On a cutting machine's ram, hoses and cables pass from a chain above to a conduit below. A small box shields them there. Each of its two covers closes one side and the front as far as the middle.

Datum: the box's centre on the ram's face; y points away from the ram.

- The box's floor and top are fixed plates, 142 mm wide, with outer faces at z = ±100.
- Their front flanges lie at y = 178 and hold M5 nuts at x = 45, z = ±80 for this cover.
- The lines enter through slits that are open toward one side, and this side must be covered.
- The cover must come off with all lines in place.
- Sparks and dust, no load beyond handling
- Room: up to 90 mm from the centre in x, and 200 mm from the ram
- 80 a year

A one-piece hood would do, but a cover that stops at the middle can be drawn off past the lines with two screws. One fold is enough: a side wall 179 mm deep and a front 74.75 mm wide, both 200 mm tall. I laser-cut it from 2 mm DC01, fold it and powder-coat it.

The front's inner face lies at y = 178, flat on the flanges. The side's inner face is at x = 73, which leaves 2 mm beside the 142 mm plates for bending tolerance and paint. In depth the side starts at y = 1, 1 mm short of the ram's face. If it ran right to the ram, a side that comes out 0.5 mm too deep would hold the front off the flanges; this one still clears the ram by 0.5 mm.

The front stops 0.25 mm short of the middle, so two covers meet with a 0.5 mm gap. The two holes are symmetrical about mid-height. The same piece, turned end for end, therefore closes the other side, and there is only one to make and stock.

The part in build123d (millimetres):

```python
"""Z box. Half of the cover over the lines between the Z chain and the conduit, about the box's middle. y = 0 lies on the ram's face."""

from build123d import *

UP = (0, 0, 1)
DOWN = (0, 0, -1)
AHEAD = (1, 0, 0)
FAR = (0, 1, 0)
NEAR = (0, -1, 0)
CLEAR = {3: 3.4, 4: 4.5, 5: 5.5, 6: 6.6, 8: 9, 10: 11, 12: 13.5, 16: 17.5, 24: 25}  # clearance holes
SHEET = 2


def pm(a, middle=0):
    return middle - a, middle + a


def grid(xs, ys, zs):
    return [(x, y, z) for x in xs for y in ys for z in zs]


Z_BOX_X = (420, 570)
Z_BOX_W = 180
Z_BOX_Z = (3015, 3215)
Z_BOX_GAP = 1  # the side ends short of the ram, so that the front lies flat on the flanges
STANDING = (Align.CENTER, Align.CENTER, Align.MIN)
CUT = Mode.SUBTRACT
PLANES = {"X": (Plane.YZ, AHEAD), "Y": (Plane.XZ, FAR), "Z": (Plane.XY, UP)}  # sketches are (y, z), (x, z) and (x, y)


def bend_radius(t):
    return t if t < 5 else 1.5 * t


def folded(points, t, radii=None):
    """The section of a folded sheet: one of its faces runs through the points, and the metal lies to their left."""
    ways = [(Vector(b) - Vector(a)).normalized() for a, b in zip(points, points[1:])]
    lefts = [Vector(-w.Y, w.X) for w in ways]
    mitres = [lefts[0], *((a + b) / (1 + a.dot(b)) for a, b in zip(lefts, lefts[1:])), lefts[-1]]
    other = [Vector(p) + m * t for p, m in zip(points, mitres)]
    with BuildSketch() as sketch:
        with BuildLine():
            Polyline(*points, *other[::-1], close=True)
        make_face()
        for k in range(1, len(points) - 1):
            r = radii[k - 1] if radii else bend_radius(t)
            inner, outer = (other[k], points[k]) if ways[k - 1].cross(ways[k]).Z > 0 else (points[k], other[k])
            for corner, radius in ((inner, r), (outer, r + t)):
                fillet(sketch.vertices().sort_by_distance(corner)[0], radius)
    return sketch.sketch


def prism(axis, sketch, span, mode=Mode.ADD):
    plane, way = PLANES[axis]
    extrude(Pos(Vector(way) * min(span)) * (plane * sketch), amount=abs(span[1] - span[0]), dir=way, mode=mode)


def boss(points, d, length, way=UP, mode=Mode.ADD):
    with Locations(*[Plane(p, z_dir=way).location for p in points]):
        Cylinder(d / 2, length, align=STANDING, mode=mode)


def drill(points, d, depth, way=DOWN):
    boss(points, d, depth, way, CUT)


Z_COVER_SCREWS = (pm(45, sum(Z_BOX_X) / 2), 20)

wide, tall = Z_BOX_X[1] - Z_BOX_X[0], Z_BOX_Z[1] - Z_BOX_Z[0]
with BuildPart() as box:
    prism("Z", folded([(wide / 2, Z_BOX_GAP), (wide / 2, Z_BOX_W), (0.25, Z_BOX_W)], SHEET), pm(tall / 2))
    drill(grid([Z_COVER_SCREWS[0][1] - sum(Z_BOX_X) / 2], [Z_BOX_W], pm(tall / 2 - Z_COVER_SCREWS[1])), CLEAR[5], SHEET, NEAR)

result = box.part
```
